Rods along a carton conveyor guide the cartons, and operators move them in and out by hand for each carton width. Each rod hangs on horizontal stays of 16 mm round bar that point across the conveyor, 50 mm above the belts. This part holds one stay to the conveyor's side frame, lets it slide, and locks it with a hand knob that has an M8 stud. The frame's outer face is flat up to 18.5 mm below the belts, where it bends in, and has M6 threads 35 and 85 mm below them, one above the other. Above the bend, from 12.5 to 0.5 mm below the belts, the edge of a 605 mm wide HDPE bed lies flush with that face, and the bed must be free to grow with heat. Cartons push on the stay with up to 50 N. There are four to a conveyor, so 600 a year.

Everything lies on one vertical line: two screws, the stay, and the knob above it. A plain upright bar fits that, sawn from 25 x 20 mm flat bar of 6061 to 172 mm, milled once across its back and drilled in a jig, with no bending or welding.

The 16.1 mm cross hole lets the stay slide by hand and leaves 4.4 mm of metal on each side. An M8 thread runs down from the top into that hole, so the knob's stud presses straight on the stay. The bar ends 22 mm above the stay's centre, which gives the thread about 14 mm of solid metal.

Two 6.6 mm holes match the frame's threads, and two screws keep the post from turning. A push of 50 N acts 85 mm above the upper screw: 4,250 / 1,230 = 3.5 MPa through the drilled section. The size follows from the stay's hole, not from strength.

A flat back leaves the bed's edge no room. HDPE grows by about 0.18 mm per metre and degree, so 20 degrees widen the bed by 605 x 0.00018 x 20 = 2.2 mm, and each edge pushes 1.1 mm against its posts. So a groove runs straight across the post's back, 16 mm wide and 2 mm deep, with its middle 6.5 mm below the belts. After those 20 degrees the edge still has 2 - 1.1 = 0.9 mm of room. The 18 mm left there are strong enough: 50 x 64.5 / 1,350 = 2.4 MPa.

CAD program (CadQuery, mm):

```python
"""Post, drawn at its height in the conveyor: z = 0 is the floor, and the belts lie at z = 800."""

import cadquery as cq

CLEAR = {3: 3.4, 4: 4.5, 5: 5.5, 6: 6.6, 8: 9, 10: 11, 12: 13.5, 16: 18}

ROD_Z = 850
STAY_D = 16
POST = (25, 20)
POST_LOW = 700
POST_BOLT_ZS = (715, 765)
POST_TOP = ROD_Z + 22
GROOVE_Z, GROOVE_W, GROOVE_DEPTH = 793.5, 16, 2  # across the back, so that the bed's edge can grow into it

post = (
    cq.Workplane("XY", origin=(0, 0, POST_LOW))
    .box(*POST, POST_TOP - POST_LOW, centered=(True, True, False))
)
groove = (
    cq.Workplane("XY", origin=(0, -POST[1] / 2, GROOVE_Z))
    .box(2 * POST[0], 2 * GROOVE_DEPTH, GROOVE_W)
)
post = (
    post.cut(groove)
    .faces(">Y").workplane(origin=(0, 0, 0))
    .pushPoints([(0, z) for z in POST_BOLT_ZS])
    .hole(CLEAR[6])
    .faces(">Y").workplane(origin=(0, 0, 0))
    .pushPoints([(0, ROD_Z)])
    .hole(STAY_D + 0.1)
    # M8 from the top into the stay's hole
    .faces(">Z").workplane(origin=(0, 0, 0))
    .hole(8, POST_TOP - ROD_Z - 3)
)

result = post
```
